- Hangs a small pneumatic slide on the moving carrier of a label applicator.
- Datum: carrier underside (z 0), a side face of the carrier (x 0, carrier at +x), midpoint between its two M4 threads (y 0).
- Carrier threads: M4 at x 10, y -6.5 and 6.5. The side face rises from y -34 to -21.
- Slide: top face at z -9, reaching from x -47.5 to -5 and y -33 to 15. Its four M3 screws project 4.5 mm, at x -19 and -10, y -21 and 9.
- Pad holder on the slide's table: top at z -11. When pressing it covers x -4 to 9, y -28 to 32; it also moves 10 mm toward +x.
- Piston rod's bolt: ends under the carrier at x 11, y -22, with a washer 16 mm in diameter. It reaches down to z -4, and to z -7 when the pad presses.
- The pad presses upward with 90 N, and harder at landing. The slide's ball guide should be spared these shocks.
- One per applicator, 400 a year.

The slide sits beside the carrier, not under it, so the foot is a bracket that reaches sideways. The landing shock needs a shorter way up than through the slide's balls.

I mill the foot from aluminium 6061-T6. The slide's seat is 9 mm thick and threaded for its four M3 screws. Next to it the underside steps down 1.9 mm to a land at z -10.9, only 0.1 mm above the pad holder. In normal motion the holder passes freely. In a hard landing it closes the gap and pushes straight up into the carrier.

The land continues into a heel under the carrier, where two M4 screws sit in counterbores 6.3 mm deep, clear of the moving holder. A web 4 mm thick and 18 mm high stands against the carrier's side face and squares the foot while those screws are tightened.

CAD program (FreeCAD, mm):

```python
"""Carrier foot.

Sizes are entered from the unit's datum, from which the brief's origin lies at (56, -64, 102).
The finished part has its own origin at the brief's (-29, -42, -9); the axes point the same way.
"""

import FreeCAD as App
import Part
from FreeCAD import Vector

Z = Vector(0, 0, 1)
TAP_DRILL = {3: 2.5}
CLEARANCE = {4: 4.5}
COUNTERBORE = {4: 8}


class Block:
    """The room that a piece or a feature takes, from the unit's datum."""

    def __init__(self, x0, x1, y0, y1, z0, z1):
        self.x0, self.x1 = x0, x1
        self.y0, self.y1 = y0, y1
        self.z0, self.z1 = z0, z1

    @property
    def corner(self):
        return Vector(self.x0, self.y0, self.z0)


CARRIER_FRONT_X = 56
FOOT = Block(27, CARRIER_FRONT_X, -106, -51, 93, 102)
FOOT_WEB = Block(52, FOOT.x1, FOOT.y0, -85, FOOT.z1, 120)
FOOT_HEEL = Block(FOOT.x1, 72, -76, FOOT.y1, FOOT.z0, FOOT.z1)
SLIDE = Block(8.5, 51, -97, -49, 78.5, FOOT.z0)
HANGER_TOP = 91  # pad holder
LAND = Block(SLIDE.x1, FOOT_HEEL.x1, FOOT_WEB.y1, FOOT.y1, HANGER_TOP + 0.1, FOOT.z1)  # backs the holder, so a hard landing goes past the slide's guide


def block(room):
    return Part.makeBox(room.x1 - room.x0, room.y1 - room.y0, room.z1 - room.z0, room.corner)


def prism(start, end, corners):
    """Extrudes an outline through corners (x, y, radius) from start to end along z."""
    points = [Vector(x, y, start) for x, y, radius in corners]
    solid = Part.Face(Part.makePolygon(points + points[:1])).extrude(Z * (end - start))
    for x, y, radius in corners:
        if radius:
            middle = Vector(x, y, (start + end) / 2)
            edges = [e for e in solid.Edges if e.CenterOfMass.distanceToPoint(middle) < 0.01]
            solid = solid.makeFillet(radius, edges)
    return solid


def rod(x, y, z, d, long):
    return Part.makeCylinder(d / 2, long, Vector(x, y, z), Z)


FOOT_HOLES = []
# M4 screws to the carrier, heads sunk from below
for y in (-70.5, -57.5):
    FOOT_HOLES.append(rod(66, y, LAND.z0, CLEARANCE[4], FOOT.z1 - LAND.z0))
    FOOT_HOLES.append(rod(66, y, LAND.z0, COUNTERBORE[4], FOOT.z0 + 4.4 - LAND.z0))
# M3 threads for the slide: blind at the web's end, through at the other
for x in (37, 46):
    FOOT_HOLES.append(rod(x, -85, FOOT.z0, TAP_DRILL[3], 6.5))
    FOOT_HOLES.append(rod(x, -85, FOOT.z0, 3, 5.5))
    FOOT_HOLES.append(rod(x, -55, FOOT.z0, 3, FOOT.z1 - FOOT.z0))

foot = prism(LAND.z0, FOOT.z1, [
    (FOOT.x0, FOOT.y0, 2.5),
    (FOOT.x1, FOOT.y0, 0),
    (FOOT.x1, FOOT_HEEL.y0, 4.2),
    (FOOT_HEEL.x1, FOOT_HEEL.y0, 2),
    (FOOT_HEEL.x1, FOOT.y1, 2),
    (FOOT.x0, FOOT.y1, 2.5),
])
# the slide's seat
foot = foot.cut(block(Block(FOOT.x0, LAND.x0, FOOT.y0, FOOT.y1, LAND.z0, FOOT.z0)))
foot = foot.cut(block(Block(FOOT.x0, FOOT.x1, FOOT.y0, LAND.y0, LAND.z0, FOOT.z0)))
foot = foot.fuse(block(FOOT_WEB)).removeSplitter()
for hole in FOOT_HOLES:
    foot = foot.cut(hole)

result = foot.removeSplitter().translated(FOOT.corner * -1)
Part.show(result)
```
